A belt motor has to hang behind the plastic deck of a desktop machine. Your part joins the two; one a year.

Origin: motor axis in its middle position, at the deck's underside. The deck has a rebate in its underside, 50.3 wide and 6.35 deep, open to the rear, with inside corners of radius 3. Its end wall lies 57 ahead of the axis and the deck's rear edge 25 ahead. M3 bolts pass down through the deck at x = ±17, 32 and 48 ahead.

The motor is a NEMA 17, 42.3 square, shaft up, flange at the deck's underside level: pilot 22 × 2, four M3 threads on a 31 square. It must shift 1.5 either way, fore and aft, to tension the belt. The belt runs 20.5 above the origin and pulls the shaft forward with 70 N. The deck is HDPE and creeps under clamping, but the belt must stay tight for years.

Friction against HDPE would fade, so the belt's pull should reach the deck by contact. I run the plate up to the rebate's end wall, 57 ahead of the axis, where it butts. The bolts then hold it up and keep the belt from tipping its front down: 1.2 N m over the 23 from the deck's rear edge to the front pair, about 26 N a bolt. The motor clamps against the plate itself, metal on metal, so its setting does not creep either.

6061 aluminium, 6.35 thick, fills the rebate flush. The belt pulls 17.3 above the plate's middle: 70 × 17.3 = 1.2 N m. Across the front slots, 42.8 × 6.35 leaves 288 mm³, so the stress is 4.2 MPa.

The plate is 50 wide and 79 long, ending just behind the motor. It starts as a laser-cut blank; holes and slots are then machined from the motor's side. The pilot opening is 22.1 wide and 25.1 long, with a small lead-in. It guides the motor sideways while the four 3.6 wide slots let it travel 3 in all.

The part in build123d (millimetres):

```python
"""Y motor plate. Butts in the deck's rebate; the motor is drawn back in its slots to tension the belt, and clamps metal on metal."""

from build123d import *

CLEAR = {2: 2.2, 2.5: 2.9, 3: 3.4, 4: 4.5, 5: 5.5}
LEAD_IN = 0.4
XY_MOTOR = (42.3, 48, 8, 9, 4.5, 31, 3, 4.5, 24)  # NEMA 17
PILOT_D = 22
PILOT_BORE = PILOT_D + 0.1
PLATE = 6.35
CORNER_R = 3  # inside corners of milled pieces
Y_MOTOR_Y = 75
MOTOR_PLATE_W, MOTOR_PLATE_Y, TENSION_TRAVEL = 50, (18, 97), 3
MOTOR_PLATE_SCREWS = [(x, y) for x in (-17, 17) for y in (27, 43)]
UP = (0, 0, 1)
DOWN = (0, 0, -1)
RIGHT = (1, 0, 0)
AFT = (0, 1, 0)
STANDING = (Align.CENTER, Align.CENTER, Align.MIN)
SIDES = (-1, 1)


def facing(point, way):
    """A place whose z points along way."""
    return Plane(point, AFT if way[0] else RIGHT, way).location


def block(x, y, z, mode=Mode.ADD):
    with Locations((x[0], y[0], z[0])):
        Box(x[1] - x[0], y[1] - y[0], z[1] - z[0], align=Align.MIN, mode=mode)


def rods(points, way, d, length, mode=Mode.ADD):
    with Locations(*[facing(p, way) for p in points]):
        Cylinder(d / 2, length, align=STANDING, mode=mode)


def holes(points, way, d, depth):
    rods(points, way, d, depth, Mode.SUBTRACT)


def about(width, middle=0):
    return middle - width / 2, middle + width / 2


def square(pitch, x=0, y=0):
    return [(x + i * pitch / 2, y + j * pitch / 2) for i in SIDES for j in SIDES]


def flared_pocket(wide, long, corner, deep, lead):
    """The room of a round-cornered pocket below z = 0, with its lead-in."""
    with BuildPart() as room:
        with BuildSketch():
            RectangleRounded(wide, long, corner)
        extrude(amount=-deep)
        with BuildSketch():
            RectangleRounded(wide + 2 * lead, long + 2 * lead, corner + lead)
        extrude(amount=-lead, taper=45)
    return room.part


with BuildPart() as plate:
    block(about(MOTOR_PLATE_W), [y - Y_MOTOR_Y for y in MOTOR_PLATE_Y], (0, PLATE))
    fillet(plate.edges().filter_by(Axis.Z), CORNER_R + 1)
    with Locations(facing((0, 0, 0), DOWN)):
        add(flared_pocket(PILOT_BORE, PILOT_BORE + TENSION_TRAVEL, 2 * CORNER_R, PLATE, LEAD_IN), mode=Mode.SUBTRACT)
    holes([(x, y - Y_MOTOR_Y, 0) for x, y in MOTOR_PLATE_SCREWS], UP, CLEAR[3], PLATE)
    with BuildSketch():
        with Locations(*square(XY_MOTOR[5])):
            SlotCenterToCenter(TENSION_TRAVEL, 3.6, rotation=90)
    extrude(amount=PLATE, mode=Mode.SUBTRACT)

result = plate.part
```
